Hair and carpet fibres must not get into the gears of a toy quadcopter's rotor drive, but the motor below needs cooling air from the propeller. Design the lid between them.

Datum: the rotor's axis and the pod's top rim, depths downward, mm. The opening is two merged circles, radius 6.54 round the rotor and 5.24 round the motor's axis at x 7.25. Ledges in it lie 0.7 deep. Two of them, at (8.5, 3.7) and (8.5, -3.7), have holes 1.12 across and 4.1 deep. The gear's stem, 3.76 across, turns up through the lid on the rotor's axis. The pinion's top is 1.2 deep. The propeller's hub comes down to 0.4 above the rim. Further down, the air passes four holes of 20 mm² in all.

The lid carries no load beyond the wash. It goes on by hand and stays on. 400,000 a year.

This lid should be flush, because the propeller's hub comes within 0.4 mm of it. I make it a plate 0.7 mm thick, as deep as the ledges, with about 0.13 mm of room round its edge.

Three slots over the motor let in air. Each is 7.4 x 1.1 mm, so together they open 24 mm², a little more than the 20 mm² further down, and the lid does not become the bottleneck. Narrow slots keep out more fibres than one round hole of that area. They don't keep out all: a hair is less than 0.1 mm thick, and its loose end can pass a 1.1 mm slot or the gap round the stem. The lid stops tufts and fibres that lie across the slots, but it misses the need that none gets in. The toy's instructions must therefore say to keep it off carpets and away from hair. The stem's hole is 4.5 mm across and leaves nearly 0.4 mm all round, so that it never rubs.

Two pegs, 1.2 mm across and 2.5 mm long, press into the 1.12 mm holes. Their chamfered ends find the holes by hand, and no screw is needed. Moulded polypropylene yields enough for that press fit. All features draw straight along the axis.

The part in build123d (millimetres):

```python
"""Gear lid. The rotor's axis is z, which points up; the pod's top rim lies at z = 29.8."""

import functools
import math
from build123d import *

DRAFT = 1.0
FINE_DRAFT = 0.6  # ribs, bosses and bores
PLAY = 0.15
CARRIER_WALL = 0.7
MODULE = 0.3
PINION_Z = 10
GEAR_Z = 38
CENTRES = MODULE * (PINION_Z + GEAR_Z) / 2 + 0.05
POD_R, POD_MOTOR_R = 7.6, 6.3
POD_LOW = 12.5
POD_TOP = 29.8
GEAR_HUB = 3.7
LID_T = 0.7
LID_PEGS = [(8.5, 3.7), (8.5, -3.7)]
LID_PEG_D = 1.2
LID_PEG_L = 2.5
LID_VENTS, LID_VENT, LID_VENT_PITCH = 3, (7.4, 1.1), 1.9
LOW = (Align.CENTER, Align.CENTER, Align.MIN)
HIGH = (Align.CENTER, Align.CENTER, Align.MAX)


def tan(degrees):
    return math.tan(math.radians(degrees))


def level(z):
    return Plane.XY.offset(z)


def post(at, d, tip, root, draft=FINE_DRAFT):
    """A round boss or core pin, d across at the height tip, that grows by its draft toward the height root."""
    radii = d / 2, d / 2 + abs(root - tip) * tan(draft)
    place = Plane((*at, min(tip, root)))
    if not draft:
        return Solid.make_cylinder(d / 2, abs(root - tip), place)
    return Solid.make_cone(*(radii if tip < root else radii[::-1]), abs(root - tip), place)


MOTOR_AT = (CENTRES, 0)


def pod_body(inset, z0, z1, draft=DRAFT):
    """The pod round gear and motor from z0 to z1, inset from its skin at z0; it narrows upward by the draft."""
    less = inset + (z0 - POD_LOW) * tan(DRAFT)
    with BuildPart() as body:
        for at, radius in (((0, 0), POD_R), (MOTOR_AT, POD_MOTOR_R)):
            with Locations((*at, z0)):
                if draft:
                    Cone(radius - less, radius - less - (z1 - z0) * tan(draft), z1 - z0, align=LOW)
                else:
                    Cylinder(radius - less, z1 - z0, align=LOW)
    return body.part


@functools.cache
def make_gear_lid():
    ledge = POD_TOP - LID_T
    with BuildPart() as lid:
        add(pod_body(CARRIER_WALL + 0.05 + PLAY, ledge, POD_TOP, draft=0))
        add(post((0, 0), GEAR_HUB + 0.8, ledge, POD_TOP, draft=0), mode=Mode.SUBTRACT)
        with BuildSketch(level(ledge)):  # the cooling air's inlet, under the blades' roots
            with Locations(MOTOR_AT), GridLocations(0, LID_VENT_PITCH, 1, LID_VENTS):
                SlotOverall(*LID_VENT)
        extrude(amount=LID_T, mode=Mode.SUBTRACT)
        with Locations(*[(*at, ledge) for at in LID_PEGS]):
            Cylinder(LID_PEG_D / 2, LID_PEG_L, align=HIGH)
        chamfer(lid.edges().filter_by(GeomType.CIRCLE).group_by(Axis.Z)[0], 0.2)
    return lid.part


result = make_gear_lid()
```
